Children plug into, and press on, the controller of a small robot car; this piece protects it. Datum: the deck's top, at the middle of the car's front; y rearward, z up; mm.

- It stands on the body's side walls, x 42 to 44 each side.
- Tabs on the deck have outer faces at x ±41.7, with pockets 8.8 wide, 2.4 high and 1.4 deep at y 78 and 99.
- In front, a cab ends at y 27.5. A switch at y 128 must stay in reach.
- The controller lies at y 44 to 98; its plugs and wires rise to z 36, highest at x 32.
- A USB plug, boot 11.5 wide and 10.5 high, enters from the left at y 59.7, z 11.3.
- A flat hand presses down with 50 N.
- A child takes it off without tools.
- Height limit: z 57. Yearly need: 100.

Taking it off by hand suggests a snap fit, so the side walls must be springs. The hood has a front wall but an open rear, where the walls can be spread.

It is printed in PLA standing on its front wall, so the walls bend within their layers and don't peel them apart. The catches stand 1.4 mm out and engage 1.1 mm. Over about 30 mm of wall, 2 mm thick, that strains the plastic by 1.5 × 2 × 1.1 / 30² = 0.4%. Sloped undersides let the catches ride in.

The roof is arched to R100 and 45.6 mm high at the crown; at x 32 its inside is at z 38.2, which clears the wires by 2.2 mm. Taken as a flat strip 84 mm wide and 70 mm long, it sees about 11 MPa under an evenly spread hand, and 22 MPa if the load gathers at the crown. Whether the catches hold while it is pressed must be tested.

The USB window is 20 × 13.6 mm. The hood ends at y 106, past the controller and short of the switch.

The model, in build123d:

```python
"""Cover. A hood with a front wall."""

from build123d import *

SIDES = (1, -1)  # left, right
WALL = 2
SLIDE = 0.3
TUB_W = 88
INNER_X = TUB_W / 2 - WALL
CAB_L = 27.5
COVER_Y, COVER_L, COVER_H, COVER_ROOF_R, COVER_SHOULDER_R = CAB_L + SLIDE, 78.2, 45.6, 100, 4.5
PORT_Y, PORT_Z, PORT_W, PORT_H, PORT_R = 56.7, 10.6, 20, 13.6, 3
CATCH_L, CATCH_H, CATCH_LAND, CATCH_OUT = 8, 2.1, 0.4, 1.4
GUIDE_L = 14
CATCH_YS = (78, COVER_Y + COVER_L - GUIDE_L / 2)


def arch(width, height, roof_r, shoulder_r):
    """Upright walls under a round roof, standing on y = 0."""
    with BuildSketch(mode=Mode.PRIVATE) as outline:
        Rectangle(width, height + 1, align=(Align.CENTER, Align.MIN))
        with Locations((0, height - roof_r)):
            Circle(roof_r, mode=Mode.INTERSECT)
        fillet(outline.vertices().filter_by(lambda v: v.Y > 1), shoulder_r)
    return outline.sketch


def across(y):
    """Sketch plane across the robot: x, z, with its normal forward."""
    return Plane.XZ.offset(-y)


with BuildPart() as cover:
    with BuildSketch(across(COVER_Y)):
        add(arch(TUB_W, COVER_H, COVER_ROOF_R, COVER_SHOULDER_R))
    extrude(amount=-COVER_L)
    with BuildSketch(across(COVER_Y + WALL)):
        add(arch(TUB_W - 2 * WALL, COVER_H - WALL, COVER_ROOF_R - WALL, COVER_SHOULDER_R - WALL))
    extrude(amount=-COVER_L, mode=Mode.SUBTRACT)
    # Window for a USB-B plug
    with BuildSketch(Plane.YZ.offset(INNER_X)):
        with Locations((PORT_Y, PORT_Z)):
            RectangleRounded(PORT_W, PORT_H, PORT_R)
    extrude(amount=WALL, mode=Mode.SUBTRACT)
    # Catches that snap into the deck's tabs; spreading the walls at the open rear frees them
    for side in SIDES:
        for y in CATCH_YS:
            wall = Plane(origin=(side * INNER_X, y, CATCH_H), x_dir=(0, -side, 0), z_dir=(-side, 0, 0))
            with BuildSketch(wall):
                Rectangle(CATCH_L, CATCH_H, align=(Align.CENTER, Align.MAX))
            with BuildSketch(wall.offset(CATCH_OUT)):
                Rectangle(CATCH_L - 2 * CATCH_OUT, CATCH_LAND, align=(Align.CENTER, Align.MAX))
            loft()

result = cover.part
```
